- Job: the bottom edge member of a tracked carrier's hull, one on each side. It joins the floor, the uprights and the arms that carry the track frame.
- Datum: its front end, at mid-height. There it meets the back of a 40 mm wide post that leans forward 37° from vertical. At 1242 mm it meets a rear post that leans back 19°.
- Below is the floor sheet. Uprights and arms stand on top, 30 mm above that sheet.
- Uprights, 40 mm square, are centred at 14, 421 and 811 mm. Arms, 60 mm wide, are at 176, 371, 566, 761 and 956 mm. A 12 mm plate stands from 1044 mm back.
- Outside is a flat wall; cross ties meet the inside at 104 and 1234 mm.
- Load: 2.2 kN down from the front upright, in a 3 g bump with the payload spread.
- Mud and water outside; 120 needed a year.

The two leaning posts set the length and the end angles. The section is left to choose.

I saw it from 40 x 30 x 3 mm S235 tube, which welds readily to everything around it. The 30 mm side stands upright to fill the height between floor and uprights. The 40 mm side lies flat, so a 40 mm upright lands on its full width and the outer faces line up for the wall.

The worst bending is at the first arm's front edge, 132.5 mm behind the front upright: 2.2 kN × 132.5 mm = 292 N m. On a section modulus of 3.2 cm³ that is 91 MPa, without help from the wall, against a yield of 235.

Both ends are plain saw cuts, 37° at the front and 19° at the rear, so the rail closes on the posts without a gap to fill. It is coated with the welded frame.

The part in CadQuery (millimetres):

```python
"""Floor rail. The origin is the middle of its length and section, 621 mm behind the brief's datum; x runs to the rear and y up."""

import cadquery as cq
from math import cos, radians, tan


def slope(angle):
    return tan(radians(angle))


HULL_TUBE = (30, 40, 3, 4)
w, h, wall, r = HULL_TUBE
SHEET = 3
CLEARANCE = 140
FLOOR_Z = CLEARANCE + SHEET
FRONT_Y, FRONT_RAKE = -580, 37  # foot of the front plate
REAR_Y, REAR_RAKE = 715, 19


def front_y(z, depth=0):
    """Where the front face of the hull frame, or a plane that far behind it, lies at height z."""
    return FRONT_Y - (z - FLOOR_Z) * slope(FRONT_RAKE) + depth / cos(radians(FRONT_RAKE))


def rear_y(z, depth=0):
    return REAR_Y + (z - FLOOR_Z) * slope(REAR_RAKE) - depth / cos(radians(REAR_RAKE))


RAIL_Z = FLOOR_Z + w / 2
length = rear_y(RAIL_Z, w) - front_y(RAIL_Z, w)  # on the centre line
start, end = -FRONT_RAKE, REAR_RAKE  # the two mitres

reach = length / 2 + w
bore = (
    cq.Workplane("YZ")
    .rect(w - 2 * wall, h - 2 * wall)
    .extrude(reach, both=True)
    .edges("|X")
    .fillet(r - wall)
)
tube = cq.Workplane("YZ").rect(w, h).extrude(reach, both=True).edges("|X").fillet(r).cut(bore)

# side view of the rail between its mitres, taller than the tube
mitred = (
    cq.Workplane("XY")
    .polyline(
        [
            (-length / 2 - w * slope(start), -w),
            (length / 2 - w * slope(end), -w),
            (length / 2 + w * slope(end), w),
            (-length / 2 + w * slope(start), w),
        ]
    )
    .close()
    .extrude(h, both=True)
)

result = tube.intersect(mitred)
```
